In our generator cabinet the mains breaker clips to a top-hat rail, 94 × 35 mm, behind the front wall. Two M4 screws, level and 78 mm apart, hold the rail on spacers. We need a part that sits against the rail's back under the same screws and carries the lid's safety switch.

Measure from midway between the screws, x to the right as seen from the front, z up. The switch lies behind the part with its centre at (19, 63.6). Its two M3 holes are at (+11.1, +5.15) and (−11.1, −5.15) from there. It weighs 7 g and is 10.3 mm thick. The lid's underside, at z = 78, presses its roller down. The fitter must be able to set the height, so that the roller goes 1 mm past its click.

A stick-on cable mount, 19 mm square, needs a seat at (19, 7.5). The cabinet is dry. Yearly need: 300.

The switch needs a firm seat that can be set in height, and the rail's two screws are already there to hold it. One flat plate covers both. It is laser cut from 1.52 mm galvanised DX51D, whose zinc is protection enough in a dry cabinet.

The lower part repeats the rail's 94 × 35 mm, with two 4.5 mm holes for the M4 screws. A tab 36 mm wide rises from it to 75.6 mm above the screws, which leaves 2.4 mm under the lid. The cable mount sticks to the tab's root.

The lid pushes the roller down only about 6 mm behind the plate's middle. The force therefore runs almost in the plane of the sheet, where the tab is stiff, and it needs no bend or rib.

Two upright slots, 3.4 mm wide and 7.4 mm long, let the switch move 2 mm up or down before its screws are tightened.

The model, in FreeCAD:

```python
"""Rail bracket. A plate behind the rail, with a tab for the lid interlock. The origin is midway between the rail's two screws, in the rear face, on which the switch lies; x points to the right, y up (the brief's z), and z forward to the rail."""

import FreeCAD as App
import Part
from FreeCAD import Vector

SIDES = (-1, 1)
CLEAR = {3: 3.4, 4: 4.5, 5: 5.5}  # clearance holes
HEIGHT = 159
SHEET = 1.52  # thickness of the bracket and of the lid
FOOT_H = 18
TOP_Z = FOOT_H + HEIGHT
LID_Z = TOP_Z - SHEET
MID_Z = FOOT_H + HEIGHT / 2
BREAKER_X = -171
RAIL_X = BREAKER_X
RAIL_L = 94
RAIL_W = 35
RAIL_SCREWS = 78
INTERLOCK_HOLES = [(s * 11.1, s * 5.15) for s in SIDES]
ROLLER_D, ROLLER_AT, INTERLOCK_SLOT = 4.8, (23, 12), 4  # in its slots it is set so that the lid presses the roller 1 past the click
INTERLOCK_X = -152
INTERLOCK_Z = LID_Z - ROLLER_AT[1] - ROLLER_D / 2


def slot(x, y, length, width):
    """A slot along y, with length between the centres of its ends."""
    r, h = width / 2, length / 2
    a, b = Vector(x + r, y - h, 0), Vector(x + r, y + h, 0)
    c, d = Vector(x - r, y + h, 0), Vector(x - r, y - h, 0)
    wire = Part.Wire([
        Part.LineSegment(a, b).toShape(),
        Part.Arc(b, Vector(x, y + h + r, 0), c).toShape(),
        Part.LineSegment(c, d).toShape(),
        Part.Arc(d, Vector(x, y - h - r, 0), a).toShape(),
    ])
    return Part.Face(wire).extrude(Vector(0, 0, SHEET))


tab_x, tab_z = INTERLOCK_X - RAIL_X, INTERLOCK_Z - MID_Z
plate = Part.makeBox(RAIL_L, RAIL_W, SHEET, Vector(-RAIL_L / 2, -RAIL_W / 2, 0))
tab = Part.makeBox(36, tab_z + 12, SHEET, Vector(tab_x - 18, 0, 0))
bracket = plate.fuse(tab).removeSplitter()
bracket = bracket.makeFillet(3, [e for e in bracket.Edges if e.BoundBox.ZLength > SHEET / 2])

holes = [Part.makeCylinder(CLEAR[4] / 2, SHEET, Vector(s * RAIL_SCREWS / 2, 0, 0)) for s in SIDES]
holes += [slot(tab_x + x, tab_z + y, INTERLOCK_SLOT, CLEAR[3]) for x, y in INTERLOCK_HOLES]
bracket = bracket.cut(holes)

result = bracket
Part.show(result)
```
